Lowest of four dish shelves on a delivery robot: it carries 10 kg and catches what is spilled from above, at least 300 ml.

Datum: x rearward from the drive axle, y from the centre line, z from the steel frame's top.

- Frame: members 25.4 wide along y=0 and y=±165 and across x=135. M4 threads at (-100,±165), (65,±165), (135,0), with heads 1 high.
- Body line to continue: tail x=246, sides y=±214 bowed to 5,000, rear corners 100, lower edge z=-42.
- Front shell: its edges end at x=-80. Ahead of that this part goes inside it, 3.8 in from the body line, which has its nose at x=-251, bowed to 1,500, and front corners 110.
- Column: rear face at x=-140, bowed to 900, half width 199, corners 112, with foam 3 thick round its foot.
- A 2 mm mat lies on top and may hide screws.

Hot plates, wet cloths. 2,000 a year.

Dish, side band and ribs come out of one mould in ABS with 3 mm walls, which 2,000 a year can pay for.

The floor lies 5 mm below a rim that runs all round, also along the column. With the mat in it, that basin still holds about 400 ml. The rim stops 2 mm from the column and squeezes its 3 mm foam by a third, so a spill stays in.

Low bearers under the floor rest on the frame. Between them each bay is about 156 mm wide, and three ribs, 12 mm deep and drafted from 1.8 to 1.4 thick, cross it. With half of the load on one rib and its strip of floor, it sags 50 × 156³ / (48 × 2,300 × 1,300) = 1.3 mm.

Five countersunk holes sit over the frame's threads, under the mat. Ahead of x=-80 the band is left away, and the edge tucks into the front shell with 0.3 mm of play.

CAD program (CadQuery, mm):

```python
"""Deck cover. Here z counts from the ground under the robot's wheels; the steel frame's top is at z=288.1."""

import math
import cadquery as cq

SIDES = (-1, 1)
FAR = 600  # reach of through cuts
WALL, COLUMN_WALL, GAP, DRAFT = 3, 3.8, 0.3, 1.5  # moulded shells: walls, seam and draft
NOSE_BOW, SIDE_BOW = 1500, 5000
DECK = (-251, 246, 214, 110, 100)
SUPPORT_TOP = 250
RAIL_Y = 165
DECK_LOW, DECK_TOP, DECK_FLOOR, DECK_RIM, DECK_SEAM_X = 246, 299, 294, 9, -80
FRONT_RIM = 3.6
SEAL_GAP = 2
DECK_RIB, BEARER_IN, CROSS_RIB_XS, CROSS_RIB_H = 1.8, 8.5, (-90, -20, 50), 12  # under the cover
DEEP = 38.1
NARROW = 25.4
FRAME_TOP = SUPPORT_TOP + DEEP
TIE_X = 135
COVER_SCREWS = [(x, side * RAIL_Y) for side in SIDES for x in (-100, 65)] + [(TIE_X, 0)]
RIVET_NUT_HEAD = 1
BACK_X = -140
BACK_BOW = 900
BACK_HALF = 199
BACK_R = 112


def slope(degrees):
    return math.tan(math.radians(degrees))


def plan(outline, inset=0, z=0):
    """A bowed nose and sides, a straight tail and round corners."""
    nose, tail, half, r_front, r_rear = outline
    s = cq.Sketch().push([(nose + NOSE_BOW, 0)]).circle(NOSE_BOW - inset)
    for side in SIDES:
        s = s.reset().push([(0, side * (half - SIDE_BOW))]).circle(SIDE_BOW - inset, mode="i")
    s = s.reset().push([(tail - inset - FAR, 0)]).rect(2 * FAR, 2 * FAR, mode="i")
    s = s.reset().vertices("<X").fillet(r_front - inset)
    s = s.reset().vertices(">X").fillet(r_rear - inset)
    return s.reset().moved(cq.Location((0, 0, z)))


def back_plan(inset=0, pinch=0):
    """The section of the column's back."""
    return (
        cq.Sketch()
        .push([cq.Location((BACK_X - BACK_BOW, 0, 0), (0, 0, 1), 180)])
        .circle(BACK_BOW - inset)
        .reset()
        .rect(800, 2 * (BACK_HALF - pinch - inset), mode="i")
        .reset()
        .vertices(">X")
        .fillet(BACK_R - inset)
        .reset()
    )


def turned(*profile):
    """A solid of revolution about z, from (radius, z)."""
    return cq.Workplane("XZ").polyline(profile).close().revolve(360, (0, 0, 0), (0, 1, 0)).val()


def well(d, floor=0, inset=0, depth=60, draft=DRAFT):
    """A drafted pocket or boss that widens toward +z, grown by inset."""
    return cq.Solid.makeCone(
        d / 2 + inset, d / 2 + inset + depth * slope(draft), depth, cq.Vector(0, 0, floor - inset)
    )


def deck_floor(inset, z=0):
    """The floor of the deck's dish, which has a rim all round."""
    return (
        plan(DECK, DECK_RIM + 1.5 + inset)
        .face(back_plan(-SEAL_GAP - FRONT_RIM - inset), mode="s")
        .reset()
        .vertices("<X")
        .fillet(max(12 - inset, 8))
        .reset()
        .moved(cq.Location((0, 0, z)))
    )


def deck_body(inset=0):
    lean = (DECK_TOP - DECK_LOW) * slope(0.75)
    body = (
        cq.Workplane()
        .placeSketch(plan(DECK, inset, DECK_LOW), plan(DECK, inset + lean, DECK_TOP - inset))
        .loft()
    )
    if inset < 2:
        body = body.faces(">Z").edges().fillet(2.5 - inset)
    dish = (
        cq.Workplane()
        .placeSketch(deck_floor(-inset, DECK_FLOOR - inset), deck_floor(-1.5 - inset, DECK_TOP + 1))
        .loft()
    )
    return body.cut(dish)


under, bearer_x, bearer_y = DECK_FLOOR - WALL, TIE_X - BEARER_IN, RAIL_Y - BEARER_IN
cover = deck_body().cut(deck_body(WALL))

low = cq.Workplane(origin=(0, 0, DECK_LOW - 1))
skirt = (
    low.center(DECK_SEAM_X + GAP - FAR / 2, 0)
    .rect(FAR, FAR)
    .extrude(60)
    .cut(
        cq.Workplane(origin=(0, 0, DECK_LOW - 2))
        .placeSketch(plan(DECK, COLUMN_WALL + GAP))
        .extrude(62)
    )
)
column = cq.Workplane(origin=(0, 0, DECK_LOW - 1)).placeSketch(back_plan(-SEAL_GAP)).extrude(60)
cover = cover.cut(skirt).cut(column)

# bearers lie on the spine, the rails and the tie
bearer_length = bearer_x - BACK_X - 2 * SEAL_GAP
bearers = (
    cq.Workplane(origin=(0, 0, under))
    .pushPoints([(bearer_x - bearer_length / 2, y) for y in (-bearer_y, 0, bearer_y)])
    .rect(bearer_length, DECK_RIB)
    .extrude(FRAME_TOP - under, taper=1)
)
tie_bearer = (
    cq.Workplane(origin=(bearer_x, 0, under))
    .rect(DECK_RIB, 2 * bearer_y + DECK_RIB)
    .extrude(FRAME_TOP - under, taper=1)
)
cover = cover.union(bearers.union(tie_bearer))

# ribs span the two bays between them
cross_ribs = (
    cq.Workplane(origin=(0, 0, under))
    .pushPoints([(x, side * RAIL_Y / 2) for x in CROSS_RIB_XS for side in SIDES])
    .rect(DECK_RIB, RAIL_Y - NARROW - 3)
    .extrude(-CROSS_RIB_H, taper=1)
)
cover = cover.union(cross_ribs)

# under the mat
boss = well(11, FRAME_TOP + RIVET_NUT_HEAD, depth=3, draft=10)
screw = turned(
    (0, FRAME_TOP - 1),
    (2.25, FRAME_TOP - 1),
    (2.25, DECK_FLOOR - 3.1),
    (4.7, DECK_FLOOR - 0.65),
    (4.7, DECK_TOP),
    (0, DECK_TOP),
)
screws = cq.Workplane().pushPoints(COVER_SCREWS)
cover = cover.union(screws.eachpoint(lambda loc: boss.moved(loc)))
cover = cover.cut(screws.eachpoint(lambda loc: screw.moved(loc)))

result = cover
```
